On a bench grinder the user slides a work rest toward the wheel as it wears, then locks it by hand. Design the knob that locks it.

It turns on a fixed M5 stud. Datum is the spring washer, 10 mm across, that the knob presses on; the stud stands 8.9 mm out from there. Half a turn must free the rest. To hold the rest under load, the knob has to keep at least 200 N of pull on the stud, set with bare or gloved fingers and no tool.

A fixed 6 mm pin, 14 mm from the stud, ends level with the washer's face. In front of that face nothing stands within 25 mm of the stud's axis, or for 40 mm along it. Grinding dust and vibration are constant. 60,000 are needed each year, two per machine.

Fingers must reach 200 N without strain. On M5, 0.5 Nm gives 0.5 / (0.2 × 0.005) = 500 N. Wings 26 mm across need about 20 N from each of two fingers for that, so I choose a wing knob.

It is moulded in PA6-GF30 round a brass M5 insert, because a plastic thread would wear with daily use. The insert is 10 mm long and takes the stud's full 8.9 mm; 1 mm of free room behind it keeps the tip from bottoming. The hub is 12 mm across at most, which leaves nearly 3 mm of plastic round the insert.

The mould parts at the wings' lower face, 2 mm above the seat. The hub tapers both ways from there, and the 3.6 mm wings have 1.5° of draft.

CAD program (CadQuery, mm):

```python
"""Rest knob."""

import cadquery as cq

REST_KNOB_D, REST_KNOB_H, WING_Z = 26, 14, 2
INSERT_D = 6
REST_INSERT_L = 10


def turned(points):
    return cq.Workplane("XZ").polyline(points).close().revolve(360, (0, 0, 0), (0, 1, 0))


def insert_room(length):
    """The insert's place in the knob, and room for the stud's tip behind it."""
    return turned([(0, 0), (INSERT_D / 2, 0), (INSERT_D / 2, length), (2.5, length), (2.4, length + 1), (0, length + 1)])


def make_rest_knob():
    """A wing knob round a brass insert."""
    hub = turned([(0, 0), (5.9, 0), (6, WING_Z), (5.6, REST_KNOB_H), (0, REST_KNOB_H)])
    wings = (
        cq.Workplane("XY")
        .workplane(offset=WING_Z)
        .slot2D(REST_KNOB_D, 3.6)
        .extrude(REST_KNOB_H - 3, taper=1.5)
    )
    return hub.union(wings).cut(insert_room(REST_INSERT_L))


result = make_rest_knob()
```
